Air that still moves inside the closed glass chamber of an analytical balance must be kept off the weighing pan, an 80 mm disc whose top is 12 mm above the chamber's stainless floor. The part stands on that floor round the pan's axis, outside a 96 mm spill dish that lies centred under the pan, and it must not reach the pan even when someone pushes it off centre; the side doors are 95 mm from the axis and the front pane 87 mm. Users set vessels down over it, lift it out by hand through a door opening 148 mm wide and wipe it with water or 70% ethanol, and 3,000 are needed a year.

The part has to still the air round the pan and come out without tools, so it is a plain ring that its own weight holds in place. It is 28 mm high, which puts its rim 16 mm above the pan's top. At 130 mm across it passes the 148 mm opening with 18 mm to spare. The 125 mm bore leaves 22.5 mm round the pan. Pushed sideways, the ring meets the spill dish after 14.5 mm, while it is still about 8 mm from the pan.

It is turned from 6061-T6 tube in soft jaws, which do not mark the thin wall, and the plain alloy stands the wiping. With a 2.5 mm wall it weighs π × 127.5 × 2.5 × 28 mm³ × 2.7 g/cm³ = 76 g, an easy lift with two fingers. The upper edges, where fingers grip, have 0.5 mm chamfers. The two lower edges have 0.3 mm chamfers, because as sharp turned corners they could cut a hand that wipes the ring; a flat 1.9 mm wide is left between them for it to stand on.

CAD program (FreeCAD, mm):

```python
"""Draft ring."""

import FreeCAD as App
import Part
from FreeCAD import Vector

RING_D = 130
RING_H = 28
RING_WALL = 2.5

RING = [
    (RING_D / 2 - RING_WALL, 0.3),
    (RING_D / 2 - RING_WALL + 0.3, 0),
    (RING_D / 2 - 0.3, 0),
    (RING_D / 2, 0.3),
    (RING_D / 2, RING_H - 0.5),
    (RING_D / 2 - 0.5, RING_H),
    (RING_D / 2 - RING_WALL + 0.5, RING_H),
    (RING_D / 2 - RING_WALL, RING_H - 0.5),
]

profile = Part.Face(Part.makePolygon([Vector(x, 0, z) for x, z in RING + RING[:1]]))
result = profile.revolve(Vector(0, 0, 0), Vector(0, 0, 1), 360)

Part.show(result)
```
